Over each steered wheel of a field robot, a gear motor turns the kingpin through a spur pair. This part carries the motor and the sensors above the gears, and limits the steering.

Datum: kingpin axis, on top of the pillars; x inboard.
- Pillars at (62, ±88) and (168, ±68): 25 mm diameter, spigots 14 × 3 mm, bored for M8
- Gear motor on top at (112.5, 0): spigot 60 mm, M6 holes at ±38 mm both ways
- Kingpin end, 45 mm diameter, passes through; the encoder's M4 ears are at x = ±48
- Two M12 × 1 switches at radius 60, ±55° from x
- Stop pin on the gear: 20 mm diameter, radius 66, at 180° when straight; its end, with a 1 mm chamfer, stands 7.75 mm above the datum. It travels ±90°, the switches trip at 93°, and it must be stopped before 100°
- Up to 500 N·m at the kingpin
- Dry housing; 20 a year

All these interfaces lie in one plane, so one flat plate can hold them. I cut it by laser from 8 mm S235 and then bore the 60 mm motor seat and the four 14 mm pillar seats, 3.5 mm deep, because they set the gears' centre distance. Zinc coating keeps the seats and threads thin-skinned.

The hard stop is a curved slot, 22 mm wide, in the same plate. Its ends catch the pin at about 99°, after the switches. At 500 N·m the pin pushes with 500/0.066 = 7.6 kN, which is 56 MPa on 20 × 6.75 mm, the height on which the pin bears below its chamfer. S235 takes that easily.

Eight millimetres also gives the M6, M4 and M12 × 1 threads enough length without nuts underneath. The outline, 273 × 206 mm, leaves 11 mm outside the slot and at least 15 mm from pillar centres to the edge. A 50 mm hole clears the kingpin by 2.5 mm all round.

CAD program (build123d, mm):

```python
"""Bridge."""

from math import cos, radians, sin
from build123d import *

DECK_OUT = -88
DECK_IN = 185
STEER_RANGE = 90
MODULE = 2.5
GEAR_TEETH = 72
PINION_TEETH = 18
GEAR_CENTRES = MODULE * (GEAR_TEETH + PINION_TEETH) / 2
ENCODER_BORE = 45
ENCODER_SCREW_X = 48
PILLARS = [(62, -88), (62, 88), (168, -68), (168, 68)]
BRIDGE_T = 8
PILLAR_SPIGOT = 14
PILLAR_SEAT = 3.5
GEARMOTOR_PILOT = 60
GEARMOTOR_SCREW = 38
STOP_PIN = 20
STOP_PIN_R = 66
STOP_OVER = 8
SWITCH_R = 60
SWITCH_ANGLE = 55
CUT = Mode.SUBTRACT


def polar(r, angle, about=(0, 0)):
    return about[0] + r * cos(radians(angle)), about[1] + r * sin(radians(angle))


def around(centre, points):
    return [(centre[0] + u, centre[1] + v) for u, v in points]


def holes(points, d, plane=Plane.XY, reach=30):
    """Holes at points of a plane, reach deep to both sides of it."""
    with BuildSketch(plane) as sketch:
        with Locations(*points):
            Circle(d / 2)
    extrude(sketch.sketch, reach, both=True, mode=CUT)


def pad(w, h, low, high, points=((0, 0),), r=0, plane=Plane.XY, mode=Mode.ADD):
    with BuildSketch(plane.offset(low)) as sketch:
        with Locations(*points):
            RectangleRounded(w, h, r) if r else Rectangle(w, h)
    extrude(sketch.sketch, high - low, mode=mode)


GEARMOTOR_SCREWS = [(x * GEARMOTOR_SCREW, y * GEARMOTOR_SCREW) for x in (-1, 1) for y in (-1, 1)]

with BuildPart() as plate:
    pad(DECK_IN - DECK_OUT, 206, 0, BRIDGE_T, [((DECK_IN + DECK_OUT) / 2, 0)], 25)
    holes([(0, 0)], ENCODER_BORE + 5)
    holes([(GEAR_CENTRES, 0)], GEARMOTOR_PILOT)
    holes(around((GEAR_CENTRES, 0), GEARMOTOR_SCREWS), 6)
    holes(PILLARS, 8.5)
    holes(PILLARS, PILLAR_SPIGOT, reach=PILLAR_SEAT)
    holes([(-ENCODER_SCREW_X, 0), (ENCODER_SCREW_X, 0)], 4)
    holes([polar(SWITCH_R, a) for a in (-SWITCH_ANGLE, SWITCH_ANGLE)], 12)
    with BuildSketch():  # the ends of this slot are the hard stops
        with BuildLine(mode=Mode.PRIVATE):
            arc = CenterArc((0, 0), STOP_PIN_R, 180 - STEER_RANGE - STOP_OVER, 2 * (STEER_RANGE + STOP_OVER))
        SlotArc(arc, STOP_PIN + 2)
    extrude(amount=BRIDGE_T, mode=CUT)

result = plate.part
```
